Two code cameras stand inside a vehicle's hollow, turning lift screw; one reads the floor, the other the load above. This part holds them and is fitted from below. Heights count from its seat, 28 mm above the floor.

- Seat: a recess 106 mm wide and 8 mm deep, with three M4 threads on a 92 mm circle at 0°, 120° and 240°, and a 4 mm dowel at 60° on the same circle.
- Room above: 76 mm bore up to 9 mm, then 80 mm, 60 mm from 29, and 50 mm from 42 to 204. The last three turn.
- Cameras: 26 × 26 × 36 mm, lens 20 × 18 mm, centres at 64 (facing down) and 166 mm (facing up), on the axis. One side has two M3 threads, 20 mm apart and 6 deep.
- A clear window, 69.5 × 3 mm, closes the bottom; at least 110 mm of floor stays visible.
- Two 3.5 mm leads leave at 180°, through a groove 16 mm wide, 2 to 12 mm high.
- Camera cases reach 75 °C.
- 200 a year.

Cases at 75 °C rule out the commonest printing plastics, so I print it in ASA, standing on its flange. At 200 a year no mould is needed.

The tube is 44 mm outside, which leaves 3 mm all round inside the turning screw. Its 38 mm bore has a flat 13 mm from the axis, and both cameras are screwed against it, so one face aligns them. Counterbores sink the screw heads, clear of the turning screw. M3 × 10 screws then reach 4.5 mm into the cameras.

Below the lower lens the bore opens into a funnel, 66 mm wide at the window. From a lens 56 mm above the floor this shows about 127 mm of it.

The flange is 104 × 4 mm, and the window lies flush in its underside. A pilot of 75.7 mm centres the mast in the 76 mm bore, and the dowel hole sets its angle. A 12 mm slot lets the leads out into the groove.

The part in CadQuery (millimetres):

```python
"""Camera mast. It goes up into the lift from below with both cameras; its flange seats under the lift base at z = 0."""

from math import cos, radians, sin
import cadquery as cq

FLOOR_Z = 22
FLOOR_T = 6
FLOOR_TOP = FLOOR_Z + FLOOR_T
BASE_T = 20
BASE_RISE = 12
BASE_EYE = 76
BASE_RECESS = (106, 8)
BASE_GROOVE = (306, 112, 16, 10)
BASE_TOP = FLOOR_TOP + BASE_RISE
BASE_Z = BASE_TOP - BASE_T
MAST_D, MAST_BORE, MAST_FLANGE, MAST_PCD, MAST_TOP, MAST_SEAT = 44, 38, (104, 4), 92, 228, 18.5
MAST_PILOT, MAST_THROAT, MAST_FUNNEL, MAST_NOTCH = (BASE_EYE - 0.3, 10), 66, 28, 40  # through the funnel the lower camera sees 127 of floor
MAST_DOWEL_D = 4
EYE = (26, 36)
EYE_Z = (92, 194)
EYE_SCREWS = 20
MAST_Z = BASE_Z + BASE_RECESS[1]
DECK_WINDOW = (70, 3)
CLEAR = {3: 3.4, 4: 4.5, 5: 5.5, 6: 6.6, 8: 9, 10: 11}
SIDES = (1, -1)


def polar(radius, angle, centre=(0, 0)):
    return centre[0] + radius * cos(radians(angle)), centre[1] + radius * sin(radians(angle))


def ring(circle, count, start=0, centre=(0, 0)):
    """Evenly spaced points on a bolt circle."""
    return [polar(circle / 2, start + 360 * k / count, centre) for k in range(count)]


EYE_SCREW_Z = [z - MAST_Z + side * EYE_SCREWS / 2 for z in EYE_Z for side in SIDES]

(flange, thickness), (pilot, rise), top = MAST_FLANGE, MAST_PILOT, MAST_TOP - MAST_Z
window = DECK_WINDOW[1] - thickness

mast = (
    cq.Workplane("XZ")
    .polyline([
        (DECK_WINDOW[0] / 2, -thickness), (flange / 2, -thickness), (flange / 2, 0), (pilot / 2, 0), (pilot / 2, rise), (MAST_D / 2, MAST_FUNNEL + 2),
        (MAST_D / 2, top), (0, top), (0, MAST_FUNNEL + MAST_BORE / 2), (MAST_BORE / 2, MAST_FUNNEL), (MAST_THROAT / 2, rise - 2),
        (MAST_THROAT / 2, window), (DECK_WINDOW[0] / 2, window),
    ])
    .close()
    .revolve(360, (0, 0, 0), (0, 1, 0))
)

# the cameras seat on the bore's flat
bore = (
    cq.Workplane("XY", origin=(0, 0, MAST_FUNNEL))
    .circle(MAST_BORE / 2)
    .extrude(top)
    .cut(cq.Workplane("XY", origin=(EYE[0] / 2, 0, MAST_FUNNEL)).box(MAST_D, MAST_D, top, centered=(False, True, False)))
)

# way for the leads
notch = cq.Workplane("XY", origin=(-flange, 0, 2)).box(flange, BASE_GROOVE[2] - 4, MAST_NOTCH, centered=(False, True, False))

result = (
    mast.cut(bore)
    .cut(notch)
    .copyWorkplane(cq.Workplane("XY"))
    .pushPoints(ring(MAST_PCD, 3))
    .hole(CLEAR[4])
    .copyWorkplane(cq.Workplane("XY"))
    .pushPoints([polar(MAST_PCD / 2, 60)])
    .hole(MAST_DOWEL_D + 0.2)
    .copyWorkplane(cq.Workplane("YZ", origin=(MAST_D / 2, 0, 0)))
    .pushPoints([(0, z) for z in EYE_SCREW_Z])
    .cboreHole(CLEAR[3], 7, MAST_D / 2 - MAST_SEAT, MAST_D / 2)
)
```
